We need the shaft for an idler gear that stands upright between two plates of a robot's wheel module.

Heights count from the lower plate's top face; the upper plate's underside is at 47.6 mm. Each plate has a seat, 5 mm deep, for an 8 × 16 × 5 ball bearing that slides in it; the inner ring's shoulder is 10.6 mm across. The load stands still while the shaft turns, so the inner rings must not creep. Leave about 0.25 mm of end play.

The gear has a 9.525 mm hexagon bore, 12.3 mm long, and its lower face must lie at 35.0 mm. It is driven on one side and drives on the other, which bends the shaft with up to 495 N at 39.7 mm height. No torque leaves through the shaft. A pulley's rim passes 13 mm from the axis up to 18 mm height, and a motor with its round adapter plate comes within 10 mm of the axis, up to 24 mm height. Keep it light. 1,000 a year.

Bending decides the material. The upper bearing takes 495 × 42.2 / 52.4 = 399 N, 10.1 mm from the gear's middle, so the moment there is 4.0 N m. In the 9.44 mm hexagon that is about 45 MPa. 7075 carries it easily, at a third of steel's weight.

The shaft is turned, and six flats are milled where the gear sits. The hexagon's corners are turned to 10.7 mm. Below it the body is 12.6 mm across, and its shoulder at 35.0 mm carries the gear.

Both journals are 8.006 mm, a light press in the inner rings, so the rings turn with the shaft and the outer rings slide in the plates. The upper bearing's shoulder is at 47.4 mm, which leaves the 0.25 mm of end play. At the foot the body tapers to 10.4 mm, so that it touches only the inner ring.

The part in build123d (millimetres):

```python
"""Idler shaft."""

import math
from build123d import *

INCH = 25.4
CUT = Mode.SUBTRACT
BREAK = 0.4  # lead-in on seats and shaft ends
END_PLAY = 0.25  # of the shaft between the plates


def polar(r, angle, about=(0, 0)):
    return about[0] + r * math.cos(math.radians(angle)), about[1] + r * math.sin(math.radians(angle))


def heading(a, b):
    return math.degrees(math.atan2(b[1] - a[1], b[0] - a[0]))


def journal(bearing):
    """The radius of a shaft that is pressed into a bearing: k6, and a little more in an R188."""
    return (bearing[0] + (0.008 if bearing == R188 else 0.006)) / 2


B688 = (8, 16, 5, 10.6, 14.2)
R188 = (INCH / 4, INCH / 2, 4.76, 8.4, 11)
TUBE_H = 2 * INCH
ARM_T = 4.76
TUBE_Z = 1.75 * INCH
MAIN_TOP = TUBE_Z + TUBE_H + ARM_T
PLATE_GAP = 1.875 * INCH
HEX_SHAFT = 9.44
HEX_CORNERS = 10.7
TOP_GEAR_Z = 135


def broken(points):
    """A turned profile (r, z); a third number chamfers that corner."""
    out = []
    for k, p in enumerate(points):
        sides = (points[k - 1], points[(k + 1) % len(points)])
        out += [polar(p[2], heading(p, q), p) for q in sides] if len(p) > 2 else [p]
    return out


def half(points, plane=Plane.XZ):
    with BuildSketch(plane) as section:
        Polygon(*broken(points), align=None)
    return section.sketch


def hexagon(flats, corner=0):
    with BuildSketch() as section:
        RegularPolygon(flats / 2, 6, major_radius=False)
        if corner:
            fillet(section.vertices(), corner)
    return section.sketch


def hex_flats(z0, z1):
    """Mills the six flats on a turned shaft."""
    with BuildSketch(Plane.XY.offset(z0)) as waste:
        Circle(HEX_CORNERS)
        add(hexagon(HEX_SHAFT), mode=CUT)
    extrude(waste.sketch, amount=z1 - z0, mode=CUT)


IDLER_HEX, SHOULDER_R, UPPER_SHOULDER = TOP_GEAR_Z - MAIN_TOP, 5.2, PLATE_GAP - END_PLAY
SHAFT_TOP = UPPER_SHOULDER + B688[2]
UPPER_JOURNAL = [(journal(B688), UPPER_SHOULDER), (journal(B688), SHAFT_TOP, BREAK), (0, SHAFT_TOP)]
IDLER_SHAFT = [(0, -B688[2]), (journal(B688), -B688[2], BREAK), (journal(B688), 0), (SHOULDER_R, 0), (SHOULDER_R + 1.1, 2), (SHOULDER_R + 1.1, IDLER_HEX, 0.2), (HEX_CORNERS / 2, IDLER_HEX),
               (HEX_CORNERS / 2, UPPER_SHOULDER, 0.3), *UPPER_JOURNAL]

with BuildPart() as shaft:
    revolve(half(IDLER_SHAFT), Axis.Z)
    hex_flats(IDLER_HEX, PLATE_GAP)

result = shaft.part
```
